Design the propeller for a toy drone's anticlockwise rotors, as seen from above. It must lift 0.5 N at about 4,800 rpm from 6.2 mN·m, and 0.68 N at 5,600 rpm. Heights are from the ground. It sits on the drive gear's plastic hub, which is 5.2 mm round with two flats 4 mm apart at 38.5 mm, and tapers by 0.6° a side from there to its end at 47.5 mm. One 1.7 mm screw with a 3.2 mm head goes down into the hub's top.

A pod cap, 28.6 mm across, lies below with its top at 41 mm and an 8.4 mm hole round the hub. The body's shell rises to about 44 mm where the tips pass over it, and the next rotor's axis is 187 mm away. To fold the drone, the child turns the blades in line with the body. They will hit grass, walls and fingers. 200,000 a year.

Hover allows only 0.0062 × 503 = 3.1 W at the shaft, so the disc should be large. At 155 mm across, its ideal need is 0.5^1.5 / √(2 × 1.2 × 0.0189) = 1.7 W, and neighbouring discs stay 32 mm apart. Two blades lie in one line, which suits folding.

Each blade is widest, about 19 mm, at a third of its radius and narrows to 11.5 near the tip. Its pitch falls from about 15° there to 12.5° at the tip. It rises outward, so even the tips' lower edges run near 50 mm, well over the shell. I mould it in PP, which bends on a strike where a stiffer plastic would snap; blades that thin from 1.2 mm at their widest to 0.8 at the tip, with 0.7 mm edges and rounded tips, help.

The stem narrows from 7.6 mm across to 7.4 at its foot, and enters the cap's hole with nearly 0.5 mm to spare all round. Its socket tapers with the hub and has 0.056 mm of play a side, and the flats take the torque. The screw's head sits deep in a 7.4 mm cup, on a 0.9 mm floor.

CAD program (build123d, mm):

```python
"""Propeller A."""

import math
from functools import cache
from build123d import *

WALL = 0.9
DRAFT = 1
CLEAR = 1.9
GEAR_HUB_D = 5.2
GEAR_FLATS = 4
GEAR_TOP = 47.5
PROP_R, STEM_D, STEM_Z, BOSS_D, BOSS_Z, PROP_TOP, CUP_D = 77.5, 7.6, 40, 10.3, 45.5, 53, 7.4
BLADE = [(3, 3, -3, 48.6, 2.2, 3.4), (9, 5, -5, 48.6, 3.8, 1.7), (19, 7.8, -8, 48.9, 4.9, 1.3), (26, 9.7, -9.9, 49.2, 5.3, 1.2),
         (34, 9, -9.1, 49.6, 4.7, 1.1), (50, 7.8, -7.8, 50.3, 3.9, 1), (64, 6.9, -6.7, 51, 3.2, 0.9), (78, 6, -5.6, 51.7, 2.6, 0.8)]
BLADE_EDGE, CAMBER, TIP_R = 0.7, 0.045, (3, 1.8)      # the tip's leading and trailing corner
CUT = Mode.SUBTRACT


def sin(degrees):
    return math.sin(math.radians(degrees))


def outline(points, symmetric=False):
    """A face through corners (x, y) or (x, y, radius); symmetric: they are the right half."""
    if symmetric:
        points = [*points, *((-x, *rest) for x, *rest in reversed(points))]
    if sum(a[0] * b[1] - a[1] * b[0] for a, b in zip(points, [*points[1:], points[0]])) < 0:
        points = points[::-1]
    face = Face(Wire.make_polygon([p[:2] for p in points]))
    for x, y, radius in (p for p in points if len(p) == 3):
        face = face.fillet_2d(radius, [face.vertices().sort_by_distance((x, y, 0))[0]])
    return face


def oblong(x0, x1, y0, y1, *radius):
    return outline([(x0, y0, *radius), (x1, y0, *radius), (x1, y1, *radius), (x0, y1, *radius)])


def disc(x, y, radius):
    return Face(Wire.make_circle(radius, Plane((x, y, 0))))


def slab(face, z0, z1, draft=DRAFT):
    """The face at z0, drawn up or down to z1, narrowing by its draft."""
    face = face if face.normal_at().Z > 0 else -face
    way = Vector(0, 0, abs(z1 - z0))
    solid = Solid.extrude_taper(face, way, draft) if draft else Solid.extrude(face, way)
    return (solid if z1 > z0 else solid.mirror(Plane.XY)).moved(Pos(0, 0, z0))


def pin(x, y, z0, z1, d, draft=DRAFT):
    """A boss, peg or hole, d across at z0, narrowing toward z1."""
    base, high = Plane((x, y, z0), x_dir=(1, 0, 0), z_dir=(0, 0, z1 - z0)), abs(z1 - z0)
    return Solid.make_cone(d / 2, d / 2 - high * sin(draft), high, base) if draft else Solid.make_cylinder(d / 2, high, base)


def along(face, y0=-100, y1=100):
    """A face in (x, z), drawn along y."""
    return Solid.extrude(Plane.XZ.offset(-y0) * face, (0, y1 - y0, 0))


def halved(rows):
    """Twice as many rows of control points for the same cubic spline."""
    out = [rows[0]]
    for a, b, c in zip(rows, rows[1:], [*rows[2:], None]):
        out += [[(p + q) / 2 for p, q in zip(a, b)], [(p + q * 6 + r) / 8 for p, q, r in zip(a, b, c)] if c else b]
    return out


def drive_outline(grown=0):
    """The gear's hub with its two flats, which the propeller sits on."""
    return (disc(0, 0, GEAR_HUB_D / 2 + grown) & oblong(-5, 5, -GEAR_FLATS / 2 - grown, GEAR_FLATS / 2 + grown)).faces()[0]


def blade_line(row, lift=0, spread=1):
    """Points over a blade's section from the trailing to the leading edge: its camber line, or the upper (lift 1) or lower face (-1)."""
    r, lead, trail, z, drop, thick = row
    shares = [0.5 + (s - 0.5) * spread for s in (0, 0.25, 0.5, 0.75, 1)]
    arch = lambda s: 4 * s * (1 - s)
    return [Vector(r, trail + (lead - trail) * s, z + drop * (s - 0.5) + CAMBER * (lead - trail) * (arch(s) - 0.6) + lift * (BLADE_EDGE + (thick - BLADE_EDGE) * arch(s)) / 2) for s in shares]


@cache
def make_propeller_a():
    sections = []
    for row in halved(halved(BLADE)):
        upper, lower = blade_line(row, 1), blade_line(row, -1)
        sections.append(Wire([Edge.make_spline(upper), Edge.make_line(upper[-1], lower[-1]), Edge.make_spline(lower[::-1]), Edge.make_line(lower[0], upper[0])]))
    _, lead, trail, *_ = BLADE[-1]
    tip = outline([(0, -30), (PROP_R - 8, -30), (PROP_R - 8, trail - 1.7), (PROP_R - 0.5, trail + 0.2, TIP_R[1]), (PROP_R, lead - 0.3, TIP_R[0]), (PROP_R - 8, lead + 1.5), (PROP_R - 8, 30), (0, 30)])
    blade = Solid.make_loft(sections) & slab(tip, STEM_Z, PROP_TOP + 2, 0)
    hub = outline([(0, STEM_Z), (STEM_D / 2 - 0.1, STEM_Z), (STEM_D / 2, BOSS_Z - 0.6), (BOSS_D / 2 - 0.1, BOSS_Z + 0.6), (BOSS_D / 2, BOSS_Z + 1.7),
                   (BOSS_D / 2, PROP_TOP - 3), (BOSS_D / 2 - 0.06, PROP_TOP, 0.7), (0, PROP_TOP)])
    with BuildPart() as propeller:
        add(Solid.revolve(Plane.XZ * hub, 360, Axis.Z).moved(Rot(0, 0, 90)))
        add([blade, blade.moved(Rot(0, 0, 180))])
        add([pin(0, 0, PROP_TOP, GEAR_TOP + WALL, CUP_D), pin(0, 0, PROP_TOP, GEAR_TOP, CLEAR, 0), slab(drive_outline(0.04), STEM_Z, GEAR_TOP, 0.6),
             pin(0, 0, STEM_Z, STEM_Z + 0.3, GEAR_HUB_D + 0.6, 60), stem_dent()], mode=CUT)
    return propeller.part


def stem_dent():
    """Formed by a slide."""
    return along(oblong(-1.6, 1.6, 42.3, 44.3, 0.6), -STEM_D, 0.7 - STEM_D / 2)


result = make_propeller_a()
```
